- This part holds the free-swivelling front roller of a 3.15 kg floor robot and helps it over a 10 mm square step.
- Datum: the swivel axis, and the floor as z = 0.
- Above: a steel stem, 5 mm across, on the swivel axis. Its head, 8 × 1.5 mm, sits beneath the part. The stem turns in the chassis.
- The part bears upward on the roof of a round well, at z = 30; the well's radius is 19 mm. Around the stem the roof is relieved to a radius of 3.2 mm.
- The chassis's underside is at z = 10.
- Roller: 22 mm diameter, hub 14 mm wide, on a steel pin 3 × 20 mm.
- Loads: 5 N upward, 5 N sideways at the floor, 25 N rearward from a step.
- Dust, hair and some water; no lubrication.
- 100,000 a year.

A 22 mm roller cannot climb a 10 mm step by itself: the edge meets it only 1 mm below its axle. So the fork's two cheeks are ramps of 40°. They start at z = 10.5, above the chassis's underside, and end at z = 3.5, where the roller's own curve takes over.

The pin sits 6 mm behind the swivel axis, so the roller trails. It then sweeps 6 + 11 = 17 mm, inside the 19 mm well.

Acetal slides on the well's roof without grease and takes up little water. A 10 mm boss forms the thrust face, and its 4.94 mm bore grips the stem. The pin is pressed into 2.95 mm holes.

The cheeks are 2.9 mm thick at the root and stand 14.6 mm apart there, which clears the hub. If one cheek takes the whole side load, it sees 5 × 24.5 / (21 × 2.9²/6) = 4 MPa.

The fork is injection moulded along the swivel axis, with a slide for the pin's holes.

CAD program (CadQuery, mm):

```python
"""Caster fork."""

import math
import cadquery as cq

DRAFT = 0.6
LEAD_IN = 0.35
FLOOR_Z = 10
CASTER_TRAIL = 6
CASTER_D = 22
CASTER_WELL_Z = 30
CHEEK_NOSE, CHEEK_FOOT_Z, CHEEK_RAMP = (10.3, FLOOR_Z + 0.5), 3.5, 40  # the fork's cheeks are ramps that lead a sill under the roller


def lean(height, draft=DRAFT):
    return abs(height) * math.tan(math.radians(draft))


STEM_D = 5

z, (nose_y, nose_z) = CASTER_D / 2, CHEEK_NOSE
foot = (nose_y - lean(nose_z - CHEEK_FOOT_Z, 90 - CHEEK_RAMP), CHEEK_FOOT_Z)

# plate and stem, with a lead-in at the mouth of the bore
plate = cq.Workplane("XY", origin=(0, 0, 24.5)).circle(30 / 2).extrude(27 - 24.5)
stem = cq.Workplane("XY", origin=(0, 0, 24.5)).circle((STEM_D + 5) / 2).extrude(CASTER_WELL_Z - 24.5)
fork = (
    plate.union(stem)
    .faces(">Z").workplane(origin=(0, 0, CASTER_WELL_Z)).hole(STEM_D - 0.06)
    .faces("<Z").edges(cq.selectors.RadiusNthSelector(0)).chamfer(LEAD_IN)
)

# cheeks, narrowing downwards by their draft
cheek = (
    cq.Workplane("YZ", origin=(7, 0, 0))
    .polyline([(-CASTER_TRAIL - 3.5, z - 4), foot, CHEEK_NOSE, (10.5, 24.5), (-10.5, 24.5)])
    .close()
    .extrude(4)
)
drafted = (
    cq.Workplane("XZ")
    .polyline([(7.3, 24.5), (10.2, 24.5), (10.2 - lean(24.5), 0), (7.3 + lean(24.5), 0)])
    .close()
    .extrude(12, both=True)
)
cheek = cheek.intersect(drafted)
fork = fork.union(cheek).union(cheek.mirror("YZ"))

caster_pin_hole = (
    cq.Workplane("YZ", origin=(-11, 0, 0))
    .center(-CASTER_TRAIL, CASTER_D / 2)
    .circle(2.95 / 2)
    .extrude(51)
)

result = fork.cut(caster_pin_hole)
```
